A small cross shaft in a robot's hand needs two bearings in line, mounted as a unit from outside.
- Datum: the joint face between an iron housing and the cheek bolted onto it.
- Housing: 48 mm bore, 40 mm deep from the face.
- Cheek: 48 mm hole, 14 mm thick, which must centre on this part and slide over it by hand.
- Two ball bearings, 12 × 28 × 8 mm: one at the bottom of the bore, 32 to 40 mm below the face, one 4 to 12 mm above it. Their outer rings must slide in, and not be squeezed. Their inner rings are clamped on the shaft with a spacer between them, 36 mm long and 16 mm across.
- A spur gear loads the shaft with 0.8 kN, 14 mm beyond the upper bearing's middle; a bevel gear with 1.3 kN, 22 mm beyond the lower one's.
- 3,850 rpm, oil. 800 a year.

Both bearing seats must lie on one line, so they are ground in one holding with the outside. The sleeve is turned from C45 bar and is 52 mm long, reaching from the bottom of the housing's bore to 12 mm above the joint.

It has to sit tight without closing on the bearings. So only the middle 30 mm, from the joint face down, is 48.06 mm and grips the bore. Both ends are 47.96 mm. The lower end enters the bore freely, and the upper end lets the cheek slide on and centres it.

The seats are 28.02 mm, in which the outer rings slide. Between them the bore drops to 24 mm and leaves a 2 mm shoulder for each ring. The upper seat is 0.1 mm deeper than its bearing, so the two rings are never forced against both shoulders when the shaft is clamped.

The model, in CadQuery:

```python
"""Bearing sleeve. The joint face is at z = -74, and z points down into the housing: the upper end is at -86, the lower end at -34."""

import cadquery as cq

PLAY = 0.04
PRESS = 0.02
EDGE = 0.5
BALL_PLAY = 0.02
END_PLAY = 0.1

CHEEK_Z = (74, 102)
SLEEVE_D = 48
CROSS_BEARING = (28, 12, 8)
CROSS_FRONT = -34
CROSS_REAR = -86
CROSS_SEAT = CROSS_BEARING[0] + BALL_PLAY
CROSS_WAIST = CROSS_REAR + CROSS_BEARING[2] + END_PLAY, CROSS_FRONT - CROSS_BEARING[2]
SLEEVE_LEAD = CROSS_FRONT - CROSS_BEARING[2] - 2  # the sleeve grips only between its bearings, so as not to pinch them

loose = (SLEEVE_D - PLAY) / 2
grip = (SLEEVE_D + 3 * PRESS) / 2
seat = CROSS_SEAT / 2
waist = 24 / 2

# (r, z) along the stepped diameters, with each outer corner chamfered; a step lower than the chamfer becomes a lead-in
outside = [
    (loose - EDGE, CROSS_REAR),
    (loose, CROSS_REAR + EDGE),
    (loose, -CHEEK_Z[0]),
    (grip, -CHEEK_Z[0] + EDGE),
    (grip, SLEEVE_LEAD - EDGE),
    (loose, SLEEVE_LEAD),
    (loose, CROSS_FRONT - EDGE),
    (loose - EDGE, CROSS_FRONT),
]
bore = [
    (seat + EDGE, CROSS_FRONT),
    (seat, CROSS_FRONT - EDGE),
    (seat, CROSS_WAIST[1]),
    (waist + EDGE, CROSS_WAIST[1]),
    (waist, CROSS_WAIST[1] - EDGE),
    (waist, CROSS_WAIST[0] + EDGE),
    (waist + EDGE, CROSS_WAIST[0]),
    (seat, CROSS_WAIST[0]),
    (seat, CROSS_REAR + EDGE),
    (seat + EDGE, CROSS_REAR),
]

result = cq.Workplane("XZ").polyline(outside + bore).close().revolve(360, (0, 0, 0), (0, 1, 0))
```
